Top plate for a quadcopter body, 2,000 a year. Origin at the craft's middle, x to the left, y to the tail.

It rests on posts with M3 threads at (±13, −32), (±13, 26.7) and (±10.8, 66.5), and an M3 screw at (0, −53) pulls a brace up from below. Two side plates each send up a tab 13.6 × 2.5 mm, centred on (±13, −52.7).

A strapped battery presses down with 25 N between the front and middle posts. An action camera, strapped near y −41, presses with 13 N. A video unit in the tail uses M2 holes 20 mm square at y 46.5.

Propeller discs, 127 mm across, turn about (±82.7, ±64.6) just below; stay out of them in plan. The tilting camera's hood, up to 11 mm wide, rises 1.3 mm above the deck's underside at y −64.5. Keep it light and cheap.

The battery sets the thickness. Taken at mid-span between posts 58.7 mm apart, 25 N gives 367 N mm. Beside the strap windows 19.4 mm of width is left, so a 2 mm plate sees 367 / 12.9 = 28 MPa. Phenolic laminate carries that, and is light and cheap. It is routed from sheet.

The discs leave 82.7 − 63.5 = 19.2 mm each side of the centre line at the nose. The deck is 17.2 mm there and clears them by 2.0 mm.

A V-shaped notch opens the front edge, because the camera's hood would otherwise strike it at full tilt.

The tab slots are 13.9 × 2.8 mm, 0.3 mm over the tabs, with corners relieved for the cutter. Two long windows pass the battery strap, and two cross slots of 12.2 × 2.5 mm take the action camera's. Three more windows on the centre line save weight.

The part in build123d (millimetres):

```python
"""Deck."""

from build123d import *

PLATE_T = 2.5  # side plates and their tabs
DECK_T = 2
CAGE_W = 23.5  # between the side plates
CAGE_IN = CAGE_W / 2
M3_CLEAR = 3.2
M2_CLEAR = 2.1
STANDOFFS = [(13, -32), (13, 26.7), (10.8, 66.5)]  # on one side: front, middle, tail
VIDEO_Y = 46.5
VIDEO_PATTERNS = (20, 25.5)  # video transmitter standards 20 x 20 and 25.5 x 25.5, M2
RELIEF_R = 1.05  # default cutter relief; the deck's tab slots take MORTISE_R instead
MORTISE_R = 0.8  # cutter relief in the corners of a slot
TAB_PLAY = 0.3  # takes up the sheet's thickness and the router's scatter
TOP_TAB_Y, TOP_TAB_L = -52.7, 13.6
BRACE_Y = -53
DECK_HALF = [
    (0, 61.6, 5), (8.8, 70.8, 2.5), (14, 70.2, 3.4), (14, 46, 70), (18.4, 27.5, 6), (16.6, 15, 40), (16.6, -12, 40), (18.7, -25.5, 6), (16.2, -38.3, 8), (17.2, -42, 4),
    (17.2, -66, 3), (12.2, -69.2, 2.6), (6.3, -59.7, 3), (2.4, -56.8, 2),
]
DECK_WINDOWS = [
    [(0, 60, 2.7), (6.8, 49.4, 3), (6.8, 44.4, 3), (0, 39.1, 2.5)],
    [(0, 30.8, 2.5), (6.6, 19.5, 2), (0, 14.7, 2)],
    [(0, -13.9, 2), (8.1, -19.8, 2), (0, -33.4, 2.7)],
]
STRAP_WINDOW = [(10, 16.3, 1.1), (3.1, 4.8, 4), (3.1, -7.3, 3), (10, -10.3, 1.3)]
CROSS_SLOTS_Y, CROSS_SLOT = (-38.8, -44.3), (12.2, 2.5)  # for an action camera's strap


def outline(corners):
    """A face through corners (x, y, radius)."""
    area = sum(a[0] * b[1] - b[0] * a[1] for a, b in zip(corners, corners[1:] + corners[:1]))
    with BuildSketch() as face:
        Polygon(*[c[:2] for c in (corners if area > 0 else corners[::-1])], align=None)
        for x, y, radius in corners:
            if radius:
                fillet(face.vertices().sort_by_distance((x, y, 0))[0], radius)
    return face.sketch


def flipped(corners):
    return [(-x, *rest) for x, *rest in reversed(corners)]


def whole(half):
    """The corners of a half outline and of its mirror image."""
    return half + flipped([c for c in half if c[0]])


def symmetric(half):
    return outline(whole(half))


def both_sides(points):
    return [(side * x, y) for x, y in points for side in (1, -1)]


def reliefs(corners, radius=RELIEF_R):
    """Dog-bones in inside corners (x, y, way to the open side in x, in y)."""
    with BuildSketch() as bones:
        with Locations([(x + dx * radius * 2 / 3, y + dy * radius * 2 / 3) for x, y, dx, dy in corners]):
            Circle(radius)
    return bones.sketch


def mortise(length, width):
    """A slot along x for a tab: T-bones on its -y side, dog-bones on the other."""
    with BuildSketch() as slot:
        Rectangle(length, width)
        with Locations(both_sides([(length / 2 - MORTISE_R, -width / 2)])):
            Circle(MORTISE_R)
        add(reliefs([(side * length / 2, width / 2, -side, -1) for side in (1, -1)], MORTISE_R))
    return slot.sketch


def deck_windows():
    with BuildSketch() as windows:
        for half in DECK_WINDOWS:
            add(symmetric(half))
        add(outline(STRAP_WINDOW))
        add(outline(flipped(STRAP_WINDOW)))
    return windows.sketch


with BuildPart() as deck:
    with BuildSketch():
        add(symmetric(DECK_HALF))
        add(deck_windows(), mode=Mode.SUBTRACT)
        with Locations([(0, y) for y in CROSS_SLOTS_Y]):
            SlotOverall(*CROSS_SLOT, mode=Mode.SUBTRACT)
        for side in (1, -1):
            with Locations(Location((side * (CAGE_IN + PLATE_T / 2), TOP_TAB_Y), -side * 90)):
                add(mortise(TOP_TAB_L + TAB_PLAY, PLATE_T + TAB_PLAY), mode=Mode.SUBTRACT)
    extrude(amount=DECK_T)
    with Locations(*both_sides(STANDOFFS), (0, BRACE_Y)):
        Hole(M3_CLEAR / 2)
    with Locations((0, VIDEO_Y)), GridLocations(VIDEO_PATTERNS[0], VIDEO_PATTERNS[0], 2, 2):
        Hole(M2_CLEAR / 2)

result = deck.part
```
